A food printer's plunger is driven by a screw that rises out of the top of its motor. This part stands over the motor, guides the screw's upper end and keeps it from turning. Heights in mm from the motor's boss, on which the part stands.
- Slider on the screw: 12.4 square, corners 1.5, 8 high.
- A 3 mm pin through the slider points forward and sticks out of it. Its centre travels from 4.7 to 101.7, and both ends of that travel must be hard stops.
- Torque: 0.14 N m in work. Force at a stop: up to 300 N.
- The shelf round the foot has a 16.2 square opening and an M3 set screw with a dog point, 2 mm across and 1.5 mm long, from the right at height 3.
- The top is closed by a 12.4 square plug.
- 400 a year.

A square slider asks for a square tube, and 5/8 inch stock with a 1.6 mm wall has a 12.7 mm inside. That leaves 0.14 mm at each side of the slider and fits the 16.2 mm opening. The tube is sawn to 109.2 mm.

The front wall gets a milled slot, 3.6 mm wide. Its ends stop the pin at the two heights asked for. With 0.3 mm at each side, the pin stays free while the slider's flats take the torque on the tube's walls.

At the upper stop the screw pulls the mast upward, and only the dog point holds it. A 2.3 mm hole in the right wall receives it. Then 300 N on 2 × 1.5 mm is 100 MPa, within what 6063-T6 bears. At the lower stop the tube simply presses on the motor's boss. Anodising gives the slider a hard surface.

The model, in CadQuery:

```python
"""Mast."""

import cadquery as cq

SKIN = 1.21
COVER_Z = (182, 270)
SHELF_T = 8
SPINE_TOP = COVER_Z[1] - SKIN - SHELF_T
E_STROKE = 92
E_STRIP = 5
MAST, MAST_WALL, MAST_R, MAST_TOP = 15.875, 1.6, 2, 372  # 5/8 inch square tube
MAST_Z = SPINE_TOP + 2
MAST_SLOT = 3.6
PIN_LOW = 267.5
DOG_HOLE = 2.3
MOTOR_PH = 2  # centring boss's height
PIN_D = 3  # nominal diameter: that of the drilled hole

MAST_SET_Z = (SHELF_T + MOTOR_PH) / 2
MAST_SLOT_Z = (PIN_LOW + (MAST_SLOT - PIN_D) / 2 - MAST_Z, PIN_LOW + E_STROKE + E_STRIP - (MAST_SLOT - PIN_D) / 2 - MAST_Z)
DOG_AT = (MAST / 2, 0, SPINE_TOP + MAST_SET_Z - MAST_Z)

bore = (
    cq.Workplane("XY")
    .rect(MAST - 2 * MAST_WALL, MAST - 2 * MAST_WALL)
    .extrude(MAST_TOP - MAST_Z)
    .edges("|Z")
    .fillet(MAST_R - MAST_WALL)
)
slot = (
    cq.Workplane("XZ", origin=(0, 0, sum(MAST_SLOT_Z) / 2))
    .slot2D(MAST_SLOT_Z[1] - MAST_SLOT_Z[0] + MAST_SLOT, MAST_SLOT, 90)
    .extrude(MAST)
)
dog_hole = cq.Workplane("YZ", origin=DOG_AT).circle(DOG_HOLE / 2).extrude(-MAST / 2)

mast = (
    cq.Workplane("XY")
    .rect(MAST, MAST)
    .extrude(MAST_TOP - MAST_Z)
    .edges("|Z")
    .fillet(MAST_R)
    .cut(bore)
    .cut(slot)
    .cut(dog_hole)
)

result = mast
```
